Each wheel of a ball launcher runs directly on a small motor. This part carries the wheel on the motor's shaft. Heights are in mm from the wheel's middle plane toward the motor.

- Shaft: 2.3 across, plain, its end at 6; the last 0.7 tapers to 1.9 across. The part goes on before the motor is fitted, while the shaft's rear end can be supported.
- It must then pass through a 10.1 hole in the housing wall, at 15.7 to 18. Two screw heads, 5 across, stand 8 off the axis, down to 13.6.
- Wheel: bore 6.0 from −4.3 to 2, then a six-sided socket, 8.2 across flats, to 5. Dealers must be able to change it with a screwdriver.
- Wheel screw: M3 × 6 with 1.3 of washers.
- Torque 12 mN m at most, speed 9,500 rpm; the wheel must run true.
- 20,000 a year.

At 9,500 rpm a grub screw on a plain 2.3 mm shaft would push the wheel off centre, so the hub is a press fit: the bore is 7.5 mm deep, and reamed to 2.28 mm over 7 mm of that. The torque asks only 0.012 / 0.00115 = 10.4 N of grip at the shaft's surface.

Brass hexagon bar, 8 mm across flats, drives the wheel's socket as it comes. Its corners measure 9.2 mm, so the hub passes the 10.1 mm hole with the motor. The seat for the wheel is turned to 5.97 mm, 0.03 mm under the wheel's bore, and the shaft's bore is reamed with that seat held in a collet, so the two are concentric.

The seat ends at −4 mm, 0.3 mm short of the wheel's face, so the screw's washer clamps the wheel against the shoulder. The M3 thread is 6 mm deep; the screw uses 4.4 mm.

The part in build123d (millimetres):

```python
"""Wheel hub. Pressed home on the loose motor, whose shaft is backed at its rear end. It then passes through the shell's hole."""

import math
from build123d import *

DRAFT, RIB_DRAFT = 1, 0.6
M3 = (3, 0.5)
CASE_HALF = 18
MOTOR_SHAFT = 2.3
MOTOR_OUT = 12
HUB_Z, HUB_FLATS, HUB_SEAT = (-4, 2, 13.5), 8, 6


def figure(points):
    """A closed outline through (x, y) or (x, y, corner radius)."""
    corners = []
    for before, p, after in zip(points[-1:] + points, points, points[1:] + points[:1]):
        at, a, b = Vector(p[:2]), *(Vector(q[0] - p[0], q[1] - p[1]).normalized() for q in (before, after))
        half, r = math.radians(a.get_angle(b)) / 2, p[2] if len(p) > 2 else 0
        corners.append((at + a * (r / math.tan(half)), at + (a + b).normalized() * (r / math.sin(half) - r), at + b * (r / math.tan(half))) if r else (at,))
    with BuildSketch() as outline:
        with BuildLine():
            for corner, after in zip(corners, corners[1:] + corners[:1]):
                if len(corner) > 1:
                    ThreePointArc(*corner)
                Line(corner[-1], after[0])
        make_face()
    return outline.sketch


def drafted(sketch, wide, narrow, angle=DRAFT):
    """The sketch lies at the height `wide`, and draws in toward `narrow`."""
    base = Plane((0, 0, wide), x_dir=(1, 0, 0), z_dir=(0, 0, narrow - wide))
    with BuildPart() as prism:
        extrude(sketch.moved(Location((0, 0, wide))), abs(narrow - wide), dir=base.z_dir)
        if angle:
            draft([face for face in prism.faces() if abs(face.normal_at().Z) < 0.5], base, angle)
    return prism.part


def pin(x, y, root, tip, d, angle=RIB_DRAFT):
    """A boss, or the core of a hole: d across at its tip, wider at its root."""
    high, plane = abs(tip - root), Plane((x, y, root), x_dir=(1, 0, 0), z_dir=(0, 0, tip - root))
    return Solid.make_cone(d / 2 + high * math.tan(math.radians(angle)), d / 2, high, plane) if angle else Solid.make_cylinder(d / 2, high, plane)


def turned(points, axis=Axis.Z, arc=360):
    """An outline of (radius, z) turned about Z, or of (x, radius) about X."""
    with BuildPart() as body:
        revolve(Plane.XZ * figure(points) if axis == Axis.Z else figure(points), axis, arc)
    return body.part.rotate(axis, -arc / 2) if arc < 360 else body.part


def hexagon(x, y, flats, turn=0):
    with BuildSketch() as outline:
        with Locations((x, y)):
            RegularPolygon(flats / 2, 6, major_radius=False, rotation=turn)
    return outline.sketch


HUB_BORE, HUB_DRILL, HUB_TAP = MOTOR_SHAFT - 0.02, 2.2, (6, 7.5)  # pressed on the shaft; depths of the M3 thread and of its drill
HUB_DEEP, HUB_CHAMFER = HUB_Z[2] - CASE_HALF + MOTOR_OUT, 0.6

(end, shoulder, top), (tapped, drilled), (thread, pitch) = HUB_Z, HUB_TAP, M3
seat, corner, core = HUB_SEAT / 2 - 0.015, HUB_FLATS / math.sqrt(3), (thread - pitch) / 2
with BuildPart() as hub:
    add(drafted(hexagon(0, 0, HUB_FLATS), end, top, 0))
    add(turned([(0, end), (seat - 0.3, end), (seat, end + 0.3), (seat, shoulder), (corner - HUB_CHAMFER, shoulder), (corner + 1, shoulder + HUB_CHAMFER + 1),
                (corner + 1, top - HUB_CHAMFER - 1), (corner - HUB_CHAMFER, top), (0, top)]), mode=Mode.INTERSECT)
    add([pin(0, 0, end, end + tapped, thread, 0), turned([(0, end), (core, end), (core, end + drilled), (0, end + drilled + core * math.tan(math.radians(31)))])], mode=Mode.SUBTRACT)
    floor = top - HUB_DEEP
    add(turned([(0, top), (0, floor), (HUB_DRILL / 2, floor), (HUB_DRILL / 2, floor + 0.5), (HUB_BORE / 2, floor + 0.5), (HUB_BORE / 2, top - 0.3), (HUB_BORE / 2 + 0.3, top)]), mode=Mode.SUBTRACT)

result = hub.part
```
